A small gearmotor hangs under the chassis plate of a sand-crawling robot, clamped between two of these tabs by two M3 bolts. Measure heights from the motor's shaft axis. The bolts lie at +8.75 and -8.75 mm. The plate's underside is at +11.2 mm and touches the gear case. The plate is 3 mm thick, give or take 0.3, and has an opening 10.2 mm long for each tab, centred over the bolts: a slot 3.4 mm wide for the inner one, and a notch open to the plate's edge for the outer one. Above the plate, a sensor's ear begins 6.4 mm ahead of the bolt line. If the drive stalls in reverse, each tab is pulled down with up to 45 N. The tab must hang from the plate without a fastener of its own. Surfaces reach 70 °C. We need 80 a year.

The tab has to hang from the plate and still let the motor sit tight against its underside, so I make it a flat T, laser-cut from 3 mm acrylic. The shank is 10 mm wide and fits both openings. The head is 12.5 mm wide and 4 mm high, so a 1.25 mm shoulder on each side rests on the plate, and it stays inside the 6.4 mm left by the sensor's ear.

The plate's thickness varies by 0.3 mm and moves the shoulders up or down. The bolt holes are therefore upright slots, 3.4 mm wide and 4.2 mm long, which take up 0.4 mm each way.

The weakest section lies beside a slot: 45 N / ((10 - 3.4) x 3 mm²) = 2.3 MPa, little for acrylic even with the notch. The shank ends 13.5 mm below the shaft axis, which leaves 2.6 mm under the lower slot. The outer corners are rounded to 2 mm.

CAD program (CadQuery, mm):

```python
"""Motor tab."""

import cadquery as cq

M3_CLEAR = 3.4
CASE_H = 22.4
MOTOR_BOLT_PITCH = 17.5
SHEET = 3
PLATE_Z = CASE_H / 2
PLATE_TOP = PLATE_Z + SHEET
TAB_W = 10
TAB_HEAD_W = 12.5
TAB_HEAD_H = 4
TAB_BOTTOM = -13.5
TAB_SLIDE = 0.8


def both_sides(side):
    """A closed outline from its half on +x."""
    return [*side, *((-x, y) for x, y in reversed(side))]


tab = (
    cq.Workplane("XY")
    .polyline(both_sides([(TAB_W / 2, TAB_BOTTOM), (TAB_W / 2, PLATE_TOP), (TAB_HEAD_W / 2, PLATE_TOP), (TAB_HEAD_W / 2, PLATE_TOP + TAB_HEAD_H)]))
    .close()
    .extrude(SHEET)
    .edges("|Z")
    .edges("<Y or >Y")
    .fillet(2)
)

# slots take up the plate's thickness, which strays 0.3
slots = (
    cq.Workplane("XY")
    .rarray(1, MOTOR_BOLT_PITCH, 1, 2)
    .slot2D(TAB_SLIDE + M3_CLEAR, M3_CLEAR, 90)
    .extrude(SHEET)
)

result = tab.cut(slots)
```
